An auger's motor stands upright on a seat above a dredger's hood. Two cross beams carry the seat; this is the one in front.

Measure from the motor's axis and the seat's upper face. The seat's front edge is 53 mm in front of the axis, and the beam lies against it. The arms that hold the beam's ends have inner faces 222 mm to each side. Below, the hood's roof slopes up toward the front at 15°; 59 mm in front of the axis it is 52 mm below the seat's face. The motor's hose fittings pass forward over the beam, with their undersides about 38 mm above that face.

A stone jammed under the auger pushes up through the seat with 1.5 kN, shared by both beams. The gearbox hangs below the seat on a column welded to it. Motor and gearbox must stay in line within 0.25 mm. One per machine, 30 machines a year.

The beam fills the gap it is given: 444 mm between the arms, and about 52 mm high from the hood's roof to the seat's face. It ends flush with that face.

A plain rectangle of 6 mm S235 plate, laser cut, is enough. Taken as a free beam, with no help from the hood, half the jam load bends it with 750 N × 444 / 4 = 83 N m. Standing on edge it has 6 × 51.7² / 6 = 2,670 mm³, so the stress is 31 MPa. It bends upward by about 0.1 mm. That is along the motor's upright shaft, not across it, and the gearbox hangs from the same seat and moves with it, so the two stay in line.

Welded along the hood's roof it is stiffer still. The roof's slope leaves a small gap under the rear edge, which the weld closes.

The part in build123d (millimetres):

```python
"""Front beam, drawn lying flat. The origin is the middle of its rear face, which lies against the seat; x runs along the beam, y up and z forward."""

from math import cos, radians, tan
from build123d import *

THIN = 6
PLATE = 8
CYLINDER_X = 258
ARM_GAP = 56
HOOD_CENTRE = (-586, 165)
HOOD_R = 112
HOOD_FLARE = 15
BEAM_HALF = CYLINDER_X - ARM_GAP / 2 - PLATE
BEAM_TOP = 368
BEAM_GAP = 106
AUGER = (-659, HOOD_CENTRE[1])


def hood_top(y):
    return HOOD_CENTRE[1] + HOOD_R / cos(radians(HOOD_FLARE)) + (HOOD_CENTRE[0] - y) * tan(radians(HOOD_FLARE))


BEAM_YS = (AUGER[0] - BEAM_GAP / 2 - THIN, AUGER[0] + BEAM_GAP / 2)
BEAM_HS = [BEAM_TOP - hood_top(y) for y in BEAM_YS]
w = 2 * BEAM_HALF
h = BEAM_HS[0]
t = THIN

with BuildPart() as bar:
    with BuildSketch():
        Rectangle(w, h)
    extrude(amount=t)

result = bar.part
```
